- Carries the user's connections on top of a robot's forearm and closes the opening there.
- Opening: 60 × 44 mm, corner radius 9. Round it lies a flat seat, 80.6 × 52.6 mm with corner radius 8.3, sunk 2 mm below the forearm's top.
- Four M3 threads in the seat, at ±35.5 mm along and ±12 mm across from its centre. A 0.5 mm gasket lies between.
- Two push-in air unions with M10 × 1 threads: hexagon 14 mm outside, thin nut 16 mm across flats inside.
- One M12 socket with an M16 × 1.5 thread: hexagon 18 mm outside, nut 20 mm across flats inside.
- All three are fitted before the plate goes on.
- Plugs and hoses are pulled by hand; dust, splashes. 300 a year.

Since the fittings are mounted first, their nuts have to pass a 60 × 44 mm opening, and that sets the layout. The socket sits 10 mm to one side of the long centre line and the two unions 11 mm to the other. The socket nut's corners then reach 21.6 mm from the line, just inside the 22 mm edge.

The unions are 20 mm apart. Their nuts measure 18.5 mm over the corners, so they turn freely side by side.

A flat sheet is enough. I cut it by laser from 2 mm stainless steel, which needs no paint that spanners would chip. It measures 80 × 52 mm with 8 mm corners, 0.3 mm clear of the seat's edge all round, and its top ends almost level with the forearm.

The holes are Ø10.3 and Ø16.3 for the fittings and Ø3.4 for the screws.

CAD program (FreeCAD, mm):

```python
"""Service plate."""

import FreeCAD as App
import Part
from FreeCAD import Vector

CLEAR = {3: 3.4, 4: 4.5, 5: 5.5, 6: 6.6}

UNION_M = 10
PORTS = (80, 52)
PORTS_T = 2
PORTS_SCREWS = [(x, y) for x in (-35.5, 35.5) for y in (-12, 12)]
PORTS_AIR, PORTS_USER, SOCKET_M = [(-16, -11), (4, -11)], (-6, 10), 16


def centred(length, width, thickness, r):
    plate = Part.makeBox(length, width, thickness, Vector(-length / 2, -width / 2, 0))
    corners = [e for e in plate.Edges if e.BoundBox.ZLength > thickness / 2]
    return plate.makeFillet(r, corners)


def pierced(plate, holes):
    """A plate with its round holes (points, diameter)."""
    drills = [Part.makeCylinder(d / 2, PORTS_T + 2, Vector(x, y, -1)) for spots, d in holes for x, y in spots]
    return plate.cut(drills)


service = pierced(centred(*PORTS, PORTS_T, 8), [(PORTS_SCREWS, CLEAR[3])])
sheet = pierced(service, [(PORTS_AIR, UNION_M + 0.3), ([PORTS_USER], SOCKET_M + 0.3)])

result = sheet
Part.show(result)
```
